Two battery packs lie side by side on a drone's deck, held down by straps. I need a stop for each end of the pair, so that they can't slide lengthwise.

Take the deck's centre as datum. Each pack is 72 mm wide, 196 long and 78 high, weighs 2.5 kg and has 4 mm rounded edges. They touch on the centre line, their ends are 98 mm out, and they rest on foam 5 mm above the deck. A 2 mm foam pad goes between packs and stop. The deck is 2 mm aluminium sheet with its edge at 117 mm radius, and can be drilled.

In a 3 g knock one stop may have to hold both packs, 147 N, without help from the straps. The pouches mustn't meet a sharp edge. We need 300 a year, for outdoor use.

One stop can serve both packs if it straddles their joint. A 40 mm length of 6061-T6 angle does that, with 20 mm behind each pack. It is sawn from extruded stock, drilled in a jig and tumbled to take off the burrs.

The upright is 20 mm high. The packs' flat ends begin 9 mm above the deck, so it overlaps them by 11 mm. The 15 mm foot points away from the packs and ends 115 mm from the centre, with its corners just inside the deck's edge.

Two 3.1 mm holes, 26 mm apart, take 3 mm blind rivets. The 147 N acts about 14 mm above the foot's middle and gives 2 N m. Across the rivet holes, in a 1.5 mm wall, that is about 160 MPa, below the alloy's yield of some 240. The rivets share roughly 300 N of pull.

CAD program (build123d, mm):

```python
"""Battery stop. The origin is on top of the deck, 100 mm out from its centre, midway along the upright's face towards the packs; +Y points away from them and +Z up."""

from build123d import *

UP = (Align.CENTER, Align.CENTER, Align.MIN)
CUT = Mode.SUBTRACT
RIVET_HOLE = 3.1
STOP_W = 40
STOP_ANGLE = (15, 20, 1.5)
STOP_RIVETS = [(-13, 8), (13, 8)]

foot, high, wall = STOP_ANGLE
with BuildPart() as stop:
    with BuildSketch(Plane.YZ):
        Rectangle(foot, wall, align=Align.MIN)
        Rectangle(wall, high, align=Align.MIN)
    extrude(amount=STOP_W / 2, both=True)
    with Locations(STOP_RIVETS):
        Cylinder(RIVET_HOLE / 2, wall, align=UP, mode=CUT)

result = stop.part
```
